- Surrounds the spinning blades of a robotic mower. It rises and falls with them.
- Datum: the blades' underside, on their axis; x to the rear, z up, mm.
- Carrier above: flat face at z 20, with a spigot 45.8 in diameter and 2 high, and four blind holes for 2.9 thread-forming screws at radius 28.5, 90 degrees apart, the first on the x axis.
- Blades: 3200 rpm, reaching radius 91 when they swing. Their disc has radius 76 and rises to z 7.6 at its rim and z 11 over the blades' pivots, at radius 65.5.
- Room: the chassis is at z 22 in the highest setting, and the ground at z −20 in the lowest. Caster wheels pass at radius 105.
- A 12 mm test finger pushed in level from the left or right must not reach the blades, over at least 70 degrees on each side.
- Standing grass must get in at front and rear.
- Pebbles, wet cuttings, sun.

A shallow bell, 202 mm across and 3 mm thick, fits between the blades and the passing casters. Its rim ends at z 3, so grass stands free in front and behind.

Fingers come from the sides. There the rim carries fifteen teeth on each side, down to z −8, still 12 mm above the ground in the lowest setting. They are 5.5 degrees apart and 4 mm wide, which leaves under 6 mm between them. Each row spans 77 degrees. Ten teeth, 8.5 degrees apart, would leave about 11 mm. That stops the test finger's 12 mm shank, but not its tapered tip, which is only 4 mm thick at its end: it gets about 11 mm past such teeth, and a swung blade is 7 mm behind them, so they miss the finger test by about 4 mm. In a gap under 6 mm the tip jams less than 5 mm from its end, and 7 less 5 leaves it over 2 mm short of the blades. A rib behind every tooth stiffens it and stays 5.5 mm clear of a swung blade.

The top slopes outward from z 20 to 15, so the bell stays below the chassis. A 46 mm bore on the spigot centres it, and four screws from below hold it. Set in a square, they would also let it go on a quarter turn out, with the teeth at front and rear and the sides open. So the front and rear holes sit 10 degrees round the axis, counterclockwise from above, and once the carrier's holes match, a quarter turn leaves every hole 5 mm off. At 80 or 100 degrees two holes still meet, but the other two are then 10 mm off: a guard that doesn't take all four screws is on wrong. The carrier's holes are square, so its designer is asked to move the front and rear ones the same way, by the same 10 degrees; without that, only the two side screws go in, and two would still go in with the guard a quarter turn out.

Glass-filled polypropylene is stiff, takes knocks and doesn't soak up water. Plain grades turn brittle in the sun, so it must be a black, UV-stabilised one. The mould parts at the hem, and the core forms inside and teeth without slides.

The model, in FreeCAD:

```python
"""Blade guard."""

import math
import FreeCAD as App
import Part
from FreeCAD import Vector

DRAFT, SLIGHT = (math.tan(math.radians(angle)) for angle in (1, 0.55))  # mould draft on walls; on ribs, bosses and bores
CLEAR = {2.2: 2.5, 2.9: 3.3, 3.5: 3.9, 4.2: 4.7}
CUP_D = 70
CUP_FOOT = 20
GUARD_SCREW_R = 28.5
GUARD_R, GUARD_WALL, GUARD_HEM, COMB_TEETH, COMB_STEP, COMB_FOOT, COMB_W, COMB_RIB_R = 101, 3, 3, 15, 5.5, -8, 4, 96.5
GUARD_BORE = 46


def polar(r, degrees, x=0.0, y=0.0):
    return x + r * math.cos(math.radians(degrees)), y + r * math.sin(math.radians(degrees))


def prism(x0, x1, width, z0, z1, draft):
    """A block from x0 to x1, centred on the x axis, raised from z0 to z1; it narrows by draft for each mm on the way."""
    wires = []
    for z, inset in ((z0, 0), (z1, draft * abs(z1 - z0))):
        a, b, w = x0 + inset, x1 - inset, width / 2 - inset
        wires.append(Part.makePolygon([Vector(a, -w, z), Vector(b, -w, z), Vector(b, w, z), Vector(a, w, z), Vector(a, -w, z)]))
    return Part.makeLoft(wires, True, True)


def rod(d, z0, z1, at=(0, 0)):
    return Part.makeCylinder(d / 2, z1 - z0, Vector(at[0], at[1], z0))


def section(profile):
    """The face of a turned shape, from (radius, z) or (radius, z, corner radius)."""
    spots = [Vector(0, p[0], p[1]) for p in profile]
    corners = []
    for k, p in enumerate(spots):
        r = profile[k][2] if profile[k][2:] else 0
        a = (spots[k - 1] - p).normalize()
        b = (spots[(k + 1) % len(spots)] - p).normalize()
        half = a.getAngle(b) / 2
        run = r / math.tan(half)
        middle = p + (a + b).normalize() * (r / math.sin(half) - r)
        corners.append((p + a * run, middle, p + b * run, r))
    edges = []
    for k, (start, middle, end, r) in enumerate(corners):
        if r:
            edges.append(Part.Arc(start, middle, end).toShape())
        edges.append(Part.LineSegment(end, corners[(k + 1) % len(corners)][0]).toShape())
    return Part.Face(Part.Wire(edges))


def guard_screws():
    """Rear and front are turned 10 degrees; once the carrier's are too, the guard can't go on a quarter turn out."""
    return [polar(GUARD_SCREW_R, angle) for angle in (10, 90, 190, 270)]


top, rim, hem = CUP_FOOT, CUP_FOOT - 5, GUARD_HEM
guard = section([(GUARD_BORE / 2, top), (CUP_D / 2 + 2, top), (GUARD_R - 0.3, rim, 4), (GUARD_R, hem),
                 (GUARD_R - GUARD_WALL, hem), (GUARD_R - GUARD_WALL - 0.3, rim - GUARD_WALL, 1.5),
                 (CUP_D / 2 + 2, top - GUARD_WALL), (GUARD_BORE / 2, top - GUARD_WALL)]).revolve(Vector(0, 0, 0), Vector(0, 0, 1), 360)

tooth = prism(GUARD_R - GUARD_WALL + 0.1, GUARD_R - 0.2, COMB_W, hem, COMB_FOOT, DRAFT)
rib = prism(COMB_RIB_R, GUARD_R - 1.5, 2.4, rim - 1.5, COMB_FOOT + 1, SLIGHT)
combs = []
for side in (90, 270):  # a comb on each side; its gaps stop the test finger's tapered tip short of the blades
    for k in range(COMB_TEETH):
        angle = side + COMB_STEP * (k - (COMB_TEETH - 1) / 2)
        combs += [shape.rotated(Vector(0, 0, 0), Vector(0, 0, 1), angle) for shape in (tooth, rib)]
guard = guard.multiFuse(combs).removeSplitter()
guard = guard.cut([rod(CLEAR[2.9], top - GUARD_WALL, top, at) for at in guard_screws()])

result = guard
Part.show(result)
```
